This small shaft carries an encoder's disc and joins it to a motor shaft without play, at up to 3000 rpm. Take the motor shaft's end face as datum: inward it has a 1:10 taper bore, 9.25 mm at the mouth and 8 deep, followed by an M4 thread 8.5 deep, drilled 10.6 deep at 3.3; outward, two bearings of 8 x 16 x 5 lie from 2.5 to 7.5 mm and from 14 to 19, a disc hub with a 7 mm bore is pressed on from 19 to 25, and a circuit board at 30.5 closes the space but for a 7.6 hole on the shaft's axis, which lets screws and tools through. A fitter must be able to part the taper from the outer end without loading the bearings. 30,000 are needed a year.

Disc, bearings and taper must share one axis, so I turn the shaft from 303 bar and grind the taper and both cylindrical seats in one holding.

The taper is 7 long and stops 1 short of the bore's floor, so it always seats on its flanks. A 4.5 bore runs right through for an M4 x 40 screw, which draws it in. The screw's head bears on the shaft's end at 25.5. That is 0.5 beyond the hub, so the hub is not squeezed, and the head stays under the board.

A 10 mm collar stops the first bearing, whose seat is 8.006. At 19 the shaft steps down to 7.025 for the hub's press fit.

A 1:10 taper locks itself. The mouth therefore has an M5 x 0.5 thread, 5 deep. With the long screw out, a 3 x 40 pin is dropped in, and a screw in that thread pushes on it and lifts the shaft off.

The part in CadQuery (millimetres):

```python
"""Encoder shaft. Hollow for the screw that draws its taper into the motor's shaft. To take it off, a pin is dropped in that screw's place, and a screw in the back-off thread bears on it. The motor shaft's end face is at z = -11.5, and +z points outward."""

import cadquery as cq

SHORT_LEAD = 0.3
CLEAR = {2: 2.2, 2.5: 2.7, 3: 3.4, 4: 4.5, 6: 6.6}
SMALL_BEARING = (8, 16, 5, 10.6)
TAIL_Z = -92.5
TAPER_D = 9.25
TAPER = 1 / 10
TAPER_L = 7
PAD_Z = -104
LEG_H = 5.5
DECK_T = 3
DECK = LEG_H + DECK_T
LIP_T = 1
SMALL_FIT = 0.006
HUB_FIT = 0.025
SPACER_L = 5
PRELOAD_GAP = 1.5
BACK_OFF_D = 5
BACK_OFF_THREAD = 5
SPINDLE_END = 14

SMALL_SEAT = DECK - LIP_T
SPACER_Z = SMALL_SEAT - SMALL_BEARING[2] - SPACER_L
SPINDLE_SEAT = SPACER_Z - PRELOAD_GAP - SMALL_BEARING[2]
HUB_BORE = 7
SHOULDER_R = 5
SPINDLE_R, HUB_SEAT_R, TAPER_Z = (SMALL_BEARING[0] + SMALL_FIT) / 2, (HUB_BORE + HUB_FIT) / 2, PAD_Z - TAIL_Z
SPINDLE_START, SPINDLE_NECK = TAPER_Z - TAPER_L, TAPER_Z + 1
SPINDLE = [(HUB_SEAT_R - SHORT_LEAD, SPINDLE_END), (HUB_SEAT_R, SPINDLE_END - SHORT_LEAD), (HUB_SEAT_R, SMALL_SEAT), (SPINDLE_R - 0.2, SMALL_SEAT), (SPINDLE_R, SMALL_SEAT - SHORT_LEAD),
           (SPINDLE_R, SPINDLE_SEAT), (SHOULDER_R, SPINDLE_SEAT)]
SPINDLE_TAPER = [((TAPER_D + TAPER * (z - TAPER_Z)) / 2 - lead, z) for z, lead in ((SPINDLE_START, SHORT_LEAD), (SPINDLE_START + SHORT_LEAD, 0), (SPINDLE_NECK, 0))]
SPINDLE_GROOVES = [(2 * r - 0.4, z, z + 1) for r, z in ((HUB_SEAT_R, SMALL_SEAT), (SPINDLE_R, SPINDLE_SEAT))]

part = (
    cq.Workplane("XZ")
    .polyline([(0, SPINDLE_END), *SPINDLE, (SHOULDER_R, SPINDLE_NECK), *SPINDLE_TAPER[::-1], (0, SPINDLE_START)])
    .close()
    .revolve(360, (0, 0, 0), (0, 1, 0))
)
for d, low, high in SPINDLE_GROOVES:
    part = part.cut(cq.Workplane("XY", origin=(0, 0, low)).circle(d / 2 + 1).circle(d / 2).extrude(high - low))

result = part.faces(">Z").workplane(origin=(0, 0, SPINDLE_END)).cboreHole(CLEAR[4], BACK_OFF_D, BACK_OFF_THREAD)
```
